At 3,720 rpm and up to 0.79 N m, this piece joins the magnet ring of a small outer-rotor motor to its shaft. Take the magnets' front ends as zero: the twenty magnets, each 13° wide with an outer radius of 19.28 mm, lie behind it, and their steel ring, 38.6 mm inside and 41 outside, reaches 1.5 mm ahead; the coils reach 1.1 mm ahead and the fixed stator hub 1.5 mm, within a radius of 16.6 mm, a spacer on the shaft ends at 2 mm, and the shaft's knurled 4.22 mm seat runs from 2.6 to 9 mm. A carrier plate turns separately from 3.9 to 9.2 mm, with an 8.3 mm bore from 6.7 mm on, and the grease beyond it must stay out of the motor. The yearly need is 5,000.

The magnets run close to the stator, so the ring's spigot and the shaft's bore must be concentric. Both are turned in one holding, from 7075-T6 to keep the rotor light.

The spigot is 38.56 mm, leaving a glue film in the steel ring. A 1.2 mm web starts 2 mm ahead of the magnets, clear of the coils and 0.7 mm short of the carrier plate. Six 10 mm holes lighten it and leave spokes 2 mm wide; at peak each carries only 0.79 / (6 x 0.012) = 11 N.

The hub is 8 mm across, so it runs in the plate's bore with a 0.15 mm gap that holds the grease back without rubbing. Its 4.2 mm bore grips the knurl by 0.02 mm.

Magnets pull each other out of place while their glue sets. Twenty slots, 4.45 mm wide for magnets 4.37 mm across, leave fingers 2 mm high that keep them apart.

The model, in FreeCAD:

```python
"""Rotor bell."""

import math
import FreeCAD as App
import Part
from FreeCAD import Vector

LEAD = 0.3  # lead-in chamfer
BOND = 0.04  # play of a bonded seat
COVER_H = 5
SLEEVE_H = 32
BAND_H = 4.5
MAIN_W = 4
MAIN_PROUD = 1  # the output bearing pilots the front ring
GEAR_W, SUN_W = 5, 6
THRUST_T = 0.2
PLANET_FLOAT = 0.1  # on each side
POST_H = GEAR_W + 2 * (THRUST_T + PLANET_FLOAT)
POLES = 20
STATOR_D = 35
SHEET_T, SHEETS = 0.35, 28
STACK_H = SHEET_T * SHEETS
AIR_GAP = 0.3
MAGNET_T = 1.5
MAGNET_H = 10
MAGNET_BIAS = 0.3  # the magnets stand ahead of the stack, and their pull preloads the rotor bearing
COMB_H, COMB_SLOT_W, COMB_SLOT_L = 2, 4.45, 9  # fingers on the bell space the magnets
ROTOR_D = 41
IRON_BORE = STATOR_D + 2 * (AIR_GAP + MAGNET_T)
BELL_SPIGOT, BELL_RECESS, BELL_WEB, BELL_RECESS_D, BELL_HUB_D = 1.5, 2, 1.2, 36.6, 8
BELL_HOLES, BELL_HOLE_D, BELL_HOLE_R = 6, 10, 12
SEAT_D = 4.2
FLOOR_T, BOARD_GAP, BOARD_T, BOARD_ROOM, BULKHEAD_T = 1.2, 2, 1, 5.4, 1.2
STATOR_SEAT_H = 2.4
Z_BOARD = FLOOR_T + BOARD_GAP
Z_SLEEVE = Z_BOARD + BOARD_T
Z_BULKHEAD = Z_SLEEVE + BOARD_ROOM
Z_MOTOR_FLOOR = Z_BULKHEAD + BULKHEAD_T
Z_STATOR = Z_MOTOR_FLOOR + STATOR_SEAT_H
Z_MAGNET = Z_STATOR + (STACK_H - MAGNET_H) / 2 + MAGNET_BIAS
Z_BELL = Z_MAGNET + MAGNET_H
Z_BAND = COVER_H + SLEEVE_H
Z_RING = Z_BAND + BAND_H
Z_MAIN = Z_RING + MAIN_PROUD - MAIN_W
Z_FLANGE = Z_MAIN - LEAD
Z_POST = Z_FLANGE - POST_H
Z_GEAR = Z_POST + THRUST_T + PLANET_FLOAT
Z_SUN = Z_GEAR - (SUN_W - GEAR_W) / 2
BELL_H = Z_SUN - Z_BELL
BELL_OUTSIDE = [
    (IRON_BORE - BOND, -COMB_H, LEAD), (IRON_BORE - BOND, BELL_SPIGOT, 0),
    (ROTOR_D, BELL_SPIGOT, 0), (ROTOR_D, BELL_RECESS + BELL_WEB, 1),
    (BELL_HUB_D, BELL_RECESS + BELL_WEB, 0.5), (BELL_HUB_D, BELL_H, LEAD),
]
BELL_INSIDE = [(BELL_RECESS_D, -COMB_H, 0), (BELL_RECESS_D, BELL_RECESS, 0), (SEAT_D, BELL_RECESS, 0), (SEAT_D, BELL_H, LEAD)]


def polar(radius, degrees):
    return (radius * math.cos(math.radians(degrees)), radius * math.sin(math.radians(degrees)))


def half_section(outside, inside):
    """Half the section of a turned piece, on the XZ plane."""
    corners = outside + inside[::-1]
    points = [Vector(d / 2, 0, z) for d, z, _ in corners]
    outline = []
    for i, (_, _, edge) in enumerate(corners):
        point = points[i]
        if edge:
            for neighbour in (points[i - 1], points[(i + 1) % len(points)]):
                outline.append(point + (neighbour - point).normalize() * edge)
        else:
            outline.append(point)
    return Part.Face(Part.makePolygon(outline + outline[:1]))


def comb_slot():
    """The place of the magnet that lies on +X, between two of the bell's fingers."""
    corner = Vector(IRON_BORE / 2 - LEAD - COMB_SLOT_L / 2, -COMB_SLOT_W / 2, -COMB_H)
    return Part.makeBox(COMB_SLOT_L, COMB_SLOT_W, COMB_H, corner)


BELL_WINDOWS = [polar(BELL_HOLE_R, 360 * k / BELL_HOLES) for k in range(BELL_HOLES)]

bell = half_section(BELL_OUTSIDE, BELL_INSIDE).revolve(Vector(0, 0, 0), Vector(0, 0, 1), 360)
bell = bell.cut([Part.makeCylinder(BELL_HOLE_D / 2, BELL_H, Vector(x, y, 0)) for x, y in BELL_WINDOWS])
bell = bell.cut([comb_slot().rotated(Vector(0, 0, 0), Vector(0, 0, 1), 360 * k / POLES) for k in range(POLES)])

result = bell
Part.show(result)
```
